- Upright of a gripper finger that carries hot steel rings, up to 800 °C, for about a minute at a time.
- It joins a foot plate, 200 × 200 mm, to a head block 170 mm square. The gap between them is 345 mm.
- At least 50 mm of the foot must stay free on the side toward the gripper's centre, where the ring lies.
- Load: 21 kN down, up to 100 mm off the finger's axis on that side; with it, 8.7 kN sideways at foot level, pushing the finger outwards.
- A thermocouple, M18 × 1 and 44 mm long, faces the ring 120 mm above the foot. Its lead leaves upwards through the head's middle.
- Twelve a year.

Both loads bend the shank the same way, and the moment is largest at the head: 21,000 × 100 + 8,700 × 345 = 5.1 million N mm. A box section of 100 × 160 mm with 12 mm walls has a modulus of about 156,000 mm³ that way. With the direct pull the stress is about 37 N/mm², low enough to leave room for the strength that steel loses when hot.

The 100 mm side lies along the radius, which leaves 50 mm of foot free for the ring. The 160 mm side gives a broad face toward it.

A hollow section also houses the probe. Its M18 × 1 thread goes through one 12 mm wall, 120 mm up, and the lead rises inside, out of the ring's direct heat.

Stainless 316 resists scaling for such short contacts and costs less than 310S. The piece is sawn square to 345 mm and welded at both ends.

CAD program (OpenSCAD, mm):

```openscad
// Finger shank.

$fn = 96;
eps = 0.1;

M18 = 18;
HEAD_H = 60;
SHANK_W = 100;
SHANK_H = 160;
SHANK_WALL = 12;
SHANK_R = 1.5 * SHANK_WALL;
SOLE_Z = -425;
FOOT_T = 20;
SHANK_L = -HEAD_H - SOLE_Z - FOOT_T;
PROBE_UP = 120;

module rounded_rectangle(w, h, r) {
    offset(r = r)
        square([w - 2 * r, h - 2 * r], center = true);
}

// The cross section of a rolled steel bar.
module profile(w, h, wall, r) {
    difference() {
        rounded_rectangle(w, h, r);
        rounded_rectangle(w - 2 * wall, h - 2 * wall, r - wall);
    }
}

// A sawn length along z from 0.
module member(length) {
    linear_extrude(height = length)
        profile(SHANK_W, SHANK_H, SHANK_WALL, SHANK_R);
}

module shank() {
    difference() {
        member(SHANK_L);
        translate([-SHANK_W / 2, 0, PROBE_UP])
            rotate([0, 90, 0])
                cylinder(h = 2 * (SHANK_WALL + eps), r = M18 / 2, center = true);
    }
}

shank();
```
